- Closes the upper rear end of a patrol robot's hull and carries its fans and rear connections. Positions are x from the centre line and z above ground.
- Hull end: 112 mm wide up to z 400, then 300 mm wide up to z 520.
- Below it a battery door ends at z 351 and must come off alone.
- Six M5 posts at (±46, 377), (±138, 460) and (±55, 507) stand out 2 mm beyond the hull's edge; foam tape seals this gap.
- Two 60 mm square fans, holes on a 50 mm square for M4, must blow through a bulkhead opening that spans x ±130 and z 419 to 500.
- Connections: a supply socket with 30 mm thread and a nut 36 mm across flats, a sensor socket with 8 mm thread, and a split cable entry for a 25 mm hole.
- Rain and dust: a removable rear cover, open below, shelters the plate, and each fan has a dust filter. With the cover off, fans are changed from outside. Sixty a year.

One flat sheet does all this: 3 mm 5052-H32, laser-cut and powder coated. It follows the hull's stepped outline, 0.5 mm inside the bay's outer faces, and stops at z 353, so the door below can be removed while the fans stay connected.

The fans sit at z 460, the middle of the bulkhead opening, and at x ±60. Each has a 56 mm air hole. Their inner edges are 60 mm apart, which leaves room for the 25 mm cable entry on the centre line.

The outer edges are at x 90 and the side posts at 138. The supply socket goes between them at x 112, where its 36 mm nut clears both. The small sensor socket takes the same place on the other side.

Eight pressed-in M4 nuts hold the fans, so they unscrew from outside with nothing to hold behind. Six 5.5 mm holes meet the posts.

The part in OpenSCAD (millimetres):

```openscad
// Tail plate.

$fn = 96;

CLEAR_M5 = 5.5;
CLINCH_HOLE_M4 = 5.4;
BEND_R = 4;  // inside radius by sheet thickness
SHEET = 3;
SEAM = 0.5;
KEEL_X = 56;
KEEL_Z = 163;
SHELF_Z = 400;
HULL_X = 150;
DECK_Z = 520;
AXLE_PITCH = 235;
BULKHEAD_T = 12;
END_POSTS = [[46, 377], [138, 460], [55, 507]];  // screws of the tail
END_GAP = 15;
DOOR_TOP = 353;
END_Y = AXLE_PITCH + BULKHEAD_T / 2 + END_GAP;
GROMMET_D = 25;
SENSOR_SOCKET_D = 8;
SOCKET_PLAY = 0.3;
TAIL_SOCKET_X = 112;
SUPPLY_SOCKET_D = 30;
FAN_SIZE = 60;
FAN_PITCH = 50;
FAN_X = 60;
FAN_Z = 460;
EDGE_R = 2;

function mirrored(points) = concat(
    points,
    [for (i = [len(points) - 1 : -1 : 0]) [-points[i][0], points[i][1]]]
);

// Extrudes a front view (x, z).
module along_y(y0, y1) {
    translate([0, y1, 0])
        rotate([90, 0, 0])
            linear_extrude(height = y1 - y0)
                children();
}

module holes(d, points) {
    for (p = points)
        translate(p)
            circle(d = d);
}

// The outside of the plating, seen from an end.
module hull_end() {
    wide = HULL_X - SEAM;
    offset(r = EDGE_R) offset(delta = -EDGE_R)
        offset(r = -BEND_R) offset(delta = BEND_R)
            polygon(mirrored([
                [KEEL_X, KEEL_Z - SHEET],
                [KEEL_X, SHELF_Z],
                [wide, SHELF_Z],
                [wide, DECK_Z]
            ]));
}

fan_screws = [
    for (s = [-1, 1], i = [-1, 1], j = [-1, 1])
        [s * FAN_X + i * FAN_PITCH / 2, FAN_Z + j * FAN_PITCH / 2]
];

along_y(END_Y, END_Y + SHEET)
    difference() {
        intersection() {
            hull_end();
            translate([-HULL_X, DOOR_TOP])
                square([2 * HULL_X, DECK_Z - DOOR_TOP + 1]);
        }
        holes(CLEAR_M5, mirrored(END_POSTS));
        holes(FAN_SIZE - 4, [for (s = [-1, 1]) [s * FAN_X, FAN_Z]]);
        holes(CLINCH_HOLE_M4, fan_screws);
        holes(SENSOR_SOCKET_D + SOCKET_PLAY, [[-TAIL_SOCKET_X, FAN_Z]]);
        holes(GROMMET_D, [[0, FAN_Z]]);
        holes(SUPPLY_SOCKET_D + SOCKET_PLAY, [[TAIL_SOCKET_X, FAN_Z]]);
    }
```
